Please design the support that joins a sloping 6 mm plywood panel to the upright wall beside it. It sits in the corner under the panel, one on each side, so two a year.

Datum: d runs along the panel from its lower edge; depth is measured from the panel's underside.
- The panel has 3.4 mm holes, 4 mm from the wall, at d 128, 160, 193 and 228. Their 2.9 x 19 mm screws come from above, and first pass the 5 mm foot of the team's number, which stands on the panel.
- The wall, also 6 mm plywood, has 3.4 mm holes 12 mm below the panel, at d 119, 150, 181, 212 and 242.

A winch line lifts the panel at d 227 with 350 N, shared by both sides. Turning rollers leave 25 mm beside the wall, and 35 mm below the panel. It may run from d 100 to 255. Indoors; pupils take it apart with a screwdriver.

Each side takes 175 N. The pull comes in beside the panel screw at d 228, which may carry most of it. That screw goes 19 - 5 - 6 = 8 mm into the bar, but 2.3 mm of this is its point: over 5.7 mm of thread that is 175 / (π x 2.9 x 5.7) = 3.4 MPa. A plain bar does this. I print it in PLA, 142 x 18 x 8 mm.

Tapping screws go into 2.3 mm pilot holes, so no inserts or nuts are needed in a corner that fingers barely reach. The wall holes run through the 8 mm. The panel holes are 11 mm deep, in the middle of the thickness. The two rows are at least 9 mm apart along the bar, so the screws pass each other.

It prints on its side. The wall holes then stand upright and come out round. The threads cut only 0.3 mm deep, so they bite in the perimeters round the holes, and I print four of these. The infill is 50%. The two lower corners are rounded by 3 mm.

The part in CadQuery (millimetres):

```python
"""Cleat. x is d. y = 0 is the panel's upper face, so its underside is at y = -6; z = 0 is the middle of the bar's thickness."""

import cadquery as cq

ply = 6
pilot = 2.3
cleat_w, cleat_h, cleat_screws, foot_screws = 8, -18, (119, 150, 181, 212, 242), (128, 160, 193, 228)

cleat = (
    cq.Workplane("XY")
    .polyline([(108, -24), (250, -24), (250, -ply), (108, -ply)])
    .close()
    .extrude(cleat_w / 2, both=True)
    .edges("|Z and <Y")
    .fillet(3)
    .copyWorkplane(cq.Workplane("XY", origin=(0, 0, cleat_w / 2)))
    .pushPoints([(d, cleat_h) for d in cleat_screws])
    .hole(pilot)
    .copyWorkplane(cq.Workplane("ZX", origin=(0, -ply, 0)))
    .pushPoints([(0, d) for d in foot_screws])
    .hole(pilot, 11)
)

result = cleat
```
